One small pinion, three places in a toy's clockwork: 150,000 a year. I want a single piece for all of them.

Every shaft has a knurled seat, 1.92 mm over its crests, that ends at a collar. Measure from the collar's face; the frame's plate is 3.9 mm away.

On shafts one and two the pinion is driven by a 48-tooth wheel, module 0.4, at 11.2 mm centres, which lies from 1.2 to 2.0 mm. The torque is up to 6.5 N mm. On shaft two it must also carry a 40-tooth plastic wheel, 0.7 mm thick, from 2.95 to 3.65 mm, which may not slip or creep. On shaft three the pinion meshes with that 40-tooth wheel at 9.6 mm centres and carries up to 1.3 N mm. The ratios are 6 and 5. Both wheels have 20 degree teeth, with the profile shifted inward by 0.4 of the module. A drop of clock oil is all it gets.

Ratios of 6 and 5 both give 8 teeth. So few teeth would be deeply undercut, so the profile is shifted outward by 0.4 of the module, which the wheels' equal inward shift allows at these centres, and the tips are held to 4.2 mm. I turn the blank from C360 brass, which runs well on steel with little oil, and hob the teeth along its full 3.7 mm.

The bore is 1.85 mm, 0.07 mm under the knurl, and 0.33 mm of metal remains below the tooth roots.

At one end the teeth are turned down to 3.2 mm over 0.75 mm. What is left of them is a spline, which carries the plastic wheel without slip, and the full teeth behind it are a stop. On shaft three the pinion goes on the other way round. The turned end then lies at the collar, and full teeth reach the 40-tooth wheel.

CAD program (CadQuery, mm):

```python
"""Crank pinion. One pinion serves crank, second wheel and escape wheel. At one end its teeth are turned down to a splined seat for the second wheel.
Drawn as it sits on shafts one and two: the collar's face is at z = -0.2, and the brief's distances run from there toward -z."""

from math import acos, cos, degrees, pi, radians, sin, tan
import cadquery as cq

MODULE = 0.4
SHIFT = 0.4
BACKLASH = 0.05
PINION_TEETH = 8
PINION_TIP = 2.1
PINION_BORE = 1.85
PINION_W = (-3.9, -0.2)
PINION_SEAT = 3.2
PINION_SEAT_L = 0.75


def polar(r, angle):
    return r * cos(radians(angle)), r * sin(radians(angle))


def gear(teeth, shift, tip, z0, z1):
    """An involute wheel of 20 degrees, a tooth on +x."""
    pitch = MODULE * teeth / 2
    base, root = pitch * cos(radians(20)), pitch - MODULE * (1.25 - shift)
    roll = lambda r: tan(a := acos(min(base / r, 1))) - a
    half = lambda r: degrees((MODULE * (pi / 2 + 2 * shift * tan(radians(20))) - BACKLASH) / (2 * pitch) + roll(pitch) - roll(r))
    mid = (base + tip) / 2
    wheel = cq.Workplane("XY", origin=(0, 0, z0)).moveTo(*polar(root, -half(root)))
    for k in range(teeth):
        at = lambda r, s: polar(r, k * 360 / teeth + s * half(r))
        if k:
            wheel = wheel.lineTo(*at(root, -1))
        wheel = (
            wheel.lineTo(*at(base, -1))
            .threePointArc(at(mid, -1), at(tip, -1))
            .lineTo(*at(tip, 1))
            .threePointArc(at(mid, 1), at(base, 1))
            .lineTo(*at(root, 1))
        )
    return wheel.close().extrude(z1 - z0)


seat = (
    cq.Workplane("XY", origin=(0, 0, PINION_W[0]))
    .circle(2 * PINION_TIP)
    .circle(PINION_SEAT / 2)
    .extrude(PINION_SEAT_L)
)

pinion = (
    gear(PINION_TEETH, SHIFT, PINION_TIP, *PINION_W)
    .cut(seat)
    .faces(">Z")
    .workplane(origin=(0, 0, 0))
    .hole(PINION_BORE)
)

result = pinion
```
